Design the grip for the hand crank of a small desktop printer. It spins on a fixed steel pin, 6.35 mm in diameter, with 24.9 mm between the crank's face and the underside of an 8.7 mm retaining head. The crank is a flat strip 12.7 mm wide. People turn it with thumb and fingers, pushing with up to 8.8 N, and it must never bind on the pin or rub tight against the crank. It should be easy to see and pleasant to hold, and it is used indoors. The yearly quantity is 12,000.

A plain tapered sleeve does the job. It is 24 mm long, so it has 0.9 mm of end play. That matters because the gate is on the face next to the crank: a small vestige there can't clamp the knob.

The outside grows from 11 mm at the crank to 13 mm at the outer end, so fingers don't slide off. The outer edge is rounded by 1 mm. The mould parts at this widest line, and the taper serves as draft.

The bore starts at 6.6 mm, for 0.25 mm clearance on the pin, and opens at half a degree to 7.0 mm so that the core draws out of the outer end. That is still well under the 8.7 mm head. The wall is 2.2 mm at the crank and 3 mm at the outer end, even enough to limit sink marks.

ABS is tough enough for a push of 8.8 N and is coloured through, here in yellow.

CAD program (CadQuery, mm):

```python
"""Knob."""

from math import radians, tan
import cadquery as cq

KNOB_D, KNOB_FOOT_D, KNOB_L, KNOB_EDGE_R = 13, 11, 24, 1
KNOB_BORE, KNOB_DRAFT = 6.6, 0.5

taper = KNOB_L * tan(radians(KNOB_DRAFT))
knob = (
    cq.Workplane("XZ")
    .polyline([
        (KNOB_BORE / 2, 0),
        (KNOB_FOOT_D / 2, 0),
        (KNOB_D / 2, KNOB_L),
        (KNOB_BORE / 2 + taper, KNOB_L),
    ])
    .close()
    .revolve(360, (0, 0), (0, 1))
    .faces(">Z")
    .edges(cq.selectors.RadiusNthSelector(-1))
    .fillet(KNOB_EDGE_R)
)

result = knob
```
